Two of a robot's axes end their travel where a 30 mm steel pin meets a cast iron block. When someone jogs the arm slowly into the stop, metal should not strike metal: at 250 mm/s at full reach that is about 6 J. In a real runaway the pin itself bends, and whatever covers it may be destroyed. The pins stand 48 mm out of their shoulders, and the blocks overlap their last 17 to 20 mm. On one axis the block's side is nearly parallel to the pin; on the other it slopes by about 20 degrees, so that the pin's tip meets it first. Anything round a pin may be up to 42 mm across, or it would cut into the working range. It must stay on through vibration and swinging, in dust and traces of grease, and be quick to renew. With two per robot, 600 are needed a year.

The need is a soft, tough skin on a round pin, cheap enough to throw away. A piece of polyurethane tube, cut to length, does that without a mould. TPU stands grease and abrasion better than plain rubber.

The tube is 36 mm outside with a 3.3 mm wall, so its bore is 29.4 mm. It is stretched over the 30 mm pin and holds by its own tension, with no glue or screw, and a new one is pushed on by hand. At 36 mm it stays well inside the 42 allowed.

It is 19 mm long. Set 1 mm from the pin's tip, it covers the length that meets the block and leaves the pin's neck free to bend.

If the wall gives by 1.5 mm, 6 J mean an average force of 4 kN. That holds for the block whose side is parallel to the pin. On the sloping side only the sleeve's end bears: at 1.5 mm of give, 1.5 / tan 20° = 4 mm of its length. There the wall gives further, and steel meets iron after about 3 mm; to stop 6 J before that takes 2 kN on average, on 8 mm of length at most. Whether the sleeve stands either blow repeatedly, and keeps metal from metal on the sloping side, is still to be tested.

CAD program (FreeCAD, mm):

```python
"""Stop sleeve."""

import FreeCAD as App
import Part
from FreeCAD import Vector

STOP_SLEEVES, STOP_SLEEVE_LENGTH = {30: (36, 3.3), 20: (26, 3.2)}, 19  # diameter and wall, by the pin over which it is stretched

diameter, wall = STOP_SLEEVES[30]
sleeve = Part.makeCylinder(diameter / 2, STOP_SLEEVE_LENGTH)
sleeve = sleeve.cut(Part.makeCylinder(diameter / 2 - wall, STOP_SLEEVE_LENGTH))

result = sleeve
Part.show(result)
```
